Each terminal of a narrow breaker clamps its wire by drawing a moving clamp toward a fixed copper plate. Design the clamp; 2,000,000 are needed a year.

- Datum: the plate's rear face and the screw axis. The plate is 4.6 mm wide and 1.2 mm thick.
- An M4 x 0.7 screw pushes on the plate's front and moves the clamp forward. At 1.2 Nm it pulls with about 1.5 kN.
- It takes 1 to 10 mm2, or a 4 x 1.5 mm pin, behind the plate. Opening: 6 mm.
- Wires enter parallel to the plate through a mouth 5.4 mm wide, reaching 7 mm behind it. None may slip in behind a closed clamp.
- Room: 7.3 mm across, 4.7 mm either way along the wire, 9.6 mm forward when closed. Behind the plate there are 7.1 mm, but 13.4 mm in a bay 1.3 to 2.6 mm from the screw axis, on the mouth side. Farther out, a rivet boss stands in the bay at two of the four terminals.

Width decides the form. In 7.3 mm, a box folded from 1 mm steel strip is 7 mm outside and 5 mm inside, so it passes the 4.6 mm plate with 0.2 mm a side. A machined block would cost too much at two million a year.

One thickness would hold only 1.4 turns of an M4 thread. The strip's ends therefore overlap at the front and are tapped together, which gives 2 mm of steel and nearly three turns. Each lap hangs on a different side wall, so the screw also locks the box shut without a weld. The DC01 is carbonitrided after tapping, to bear the 1.2 Nm, and zinc-plated.

The clamping floor is 5 mm long, with two grooves 0.15 mm deep to grip the wire. Next to it a tongue is bent backward. With the clamp closed it covers the mouth from 0.1 to 7.3 mm behind the plate, and stops a wire that comes in straight. With the clamp open it retires into the bay.

The tongue's bend is 4 mm wide, like the flat of the floor between its folds. A tongue of that width throughout would leave 1.65 mm free to each side wall, and a 1 mm2 wire, 1.13 mm thick, would slip in behind the closed clamp when tilted by about 8 degrees. Behind its bend the tongue is therefore 5.6 mm wide. That leaves 0.85 mm a side, or 1 mm when the clamp stands against the other wall, too little for the wire. Beside the bend, a wire meets the end of the box.

The model, in build123d:

```python
"""Cage. x runs forward along the screw axis from the clamping floor's face, which lies 6 mm behind the plate's rear face when open; z points to the mouth."""

from build123d import *

POLE = 4.15
THREAD = 4
CAGE_T = 1
CAGE_R = 0.5
CAGE_L = 9
SERRATION = (0.15, 0.6, 2.4)
CAGE_SERRATIONS = (-3.1, -0.7)
CAGE = [(8, -2.25), (8, 3), (-0.5, 3), (-0.5, -3), (9.1, -3), (9.1, 3)]  # lapped double under the thread
GUARD_Z, GUARD_L, GUARD_W, GUARD_RELIEF = 2, 6.7, 4, 0.5  # a tongue that shuts the mouth behind the rising cage
GUARD_FLAP_W = 5.6  # the tongue behind its bend: no 1 mm2 wire passes beside it


def patch(x0, y0, x1, y1):
    with BuildSketch() as sketch:
        with Locations((x0, y0)):
            Rectangle(x1 - x0, y1 - y0, align=Align.MIN)
    return sketch.sketch


def rounded(*corners):
    """A polygon, counter-clockwise; a third number rounds its corner."""
    with BuildSketch() as sketch:
        Polygon(*[c[:2] for c in corners], align=None)
        for x, y, *radius in corners:
            if radius:
                fillet(sketch.vertices().sort_by_distance((x, y, 0))[0], radius[0])
    return sketch.sketch


def band(path, thickness, radius=0.2):
    """A strip or rib seen on edge, with this radius inside its bends."""
    ways = [(Vector(b) - a).normalized() for a, b in zip(path, path[1:])]
    left, right = [], []
    for point, before, after in zip(path, ways[:1] + ways, ways + ways[-1:]):
        mitre = (before + after).rotate(Axis.Z, 90) * thickness / 2 / (1 + before.dot(after))
        turn = before.cross(after).Z
        for edge, side in ((left, 1), (right, -1)):
            corner = mitre * side + point
            edge.append((corner.X, corner.Y, radius + thickness * (turn * side < 0)) if turn else (corner.X, corner.Y))
    return rounded(*right, *left[::-1])


def prism(sketch, z0, z1, taper=0):
    """The sketch from z0 to z1; with a taper it narrows toward z1."""
    solids = []
    for face in sketch.faces():
        with BuildPart() as part:
            extrude(face, abs(z1 - z0), dir=(0, 0, z1 - z0))
            if taper:
                draft(part.faces().filter_by(Plane.XY, reverse=True), Plane.XY, taper if z1 > z0 else -taper)
        solids.append(Pos(0, 0, z0) * part.solid())
    return Part(solids)


def strip(path, thickness, width, radius=0):
    return prism(band(path, thickness, radius), -width / 2, width / 2)


def serrations(places):
    depth, width, length = SERRATION
    with BuildPart() as part, Locations(*[(0, y) for y in places]):
        Box(2 * depth, width, length)
    return part.part


floor, bend = CAGE[2][0], CAGE_R + CAGE_T / 2
root = GUARD_Z - bend - GUARD_RELIEF
with BuildPart() as part:
    add(strip(CAGE, CAGE_T, CAGE_L, CAGE_R))
    add(prism(patch(floor - CAGE_T, -POLE, floor + bend + GUARD_RELIEF, POLE), root, CAGE_L), mode=Mode.SUBTRACT)
    add(Rot(90, 0, 0) * strip([(floor, root), (floor, GUARD_Z), (floor - GUARD_L, GUARD_Z)], CAGE_T, GUARD_W, CAGE_R))
    add(Rot(90, 0, 0) * strip([(floor - bend, GUARD_Z), (floor - GUARD_L, GUARD_Z)], CAGE_T, GUARD_FLAP_W))
    add(Pos(floor + CAGE_T / 2, 0) * Rot(90, 0, 0) * serrations(CAGE_SERRATIONS), mode=Mode.SUBTRACT)
    with BuildSketch(Plane.YZ.offset(CAGE[0][0])):
        Circle(THREAD / 2)
    extrude(amount=2 * CAGE_T, both=True, mode=Mode.SUBTRACT)

result = part.part
```
